A robot that cleans floors looks down for stairs with an infrared sender and receiver, side by side. This window keeps dirt and water out of them.

Datum: the centre of the window's pocket, at its mouth.

- Pocket: 25.2 × 8.2 mm, corners of 1.1 mm radius, 1.2 mm deep.
- Above it, two light shafts, each 6 mm wide, run from 0.8 to 11.3 mm either side of the centre.
- The mouth faces the floor, 16 mm below; nothing may stand out of it.
- It must pass infrared, resist grit and wiping, and stay in place.
- Three in each robot, 180,000 a year.

Infrared must pass and grit must not crack it, which points to polycarbonate. With 180,000 a year, the window is moulded between polished mould halves.

It is a plain plate 1.2 mm thick, glued in flush with the pocket's mouth. Its width of 8 mm leaves 0.1 mm a side. Lengthwise it is 24.5 mm: one end has 0.1 mm of play, the other stands back 0.6 mm. The gate is on that second end, and its vestige would otherwise keep the plate from dropping in, or need trimming on every piece. Even there the plate reaches 12 mm from the centre, past the shaft's end at 11.3 mm, so it still covers the hole.

A groove 1 mm wide and 0.2 mm deep on the floor side marks the line between sender and receiver. It leaves 1 mm of plastic joined, so light leaking sideways through the plate has to be checked on the sensor.

The part in CadQuery (millimetres):

```python
"""Cliff lens."""

import cadquery as cq

GATE_ROOM = 0.6  # left free over a gate's vestige
SENSOR = (25, 8)
LENS_T = 1.2

x0 = -SENSOR[0] / 2
x1 = SENSOR[0] / 2 + 0.1 - GATE_ROOM  # its gated end stands back from the seat

lens = (
    cq.Workplane("XY")
    .center((x0 + x1) / 2, 0)
    .rect(x1 - x0, SENSOR[1])
    .extrude(LENS_T)
    .edges("|Z")
    .fillet(1)
)

# parts the sender's half from the receiver's
groove = cq.Workplane("XY").rect(1, SENSOR[1] - 2).extrude(0.2)

result = lens.cut(groove)
```
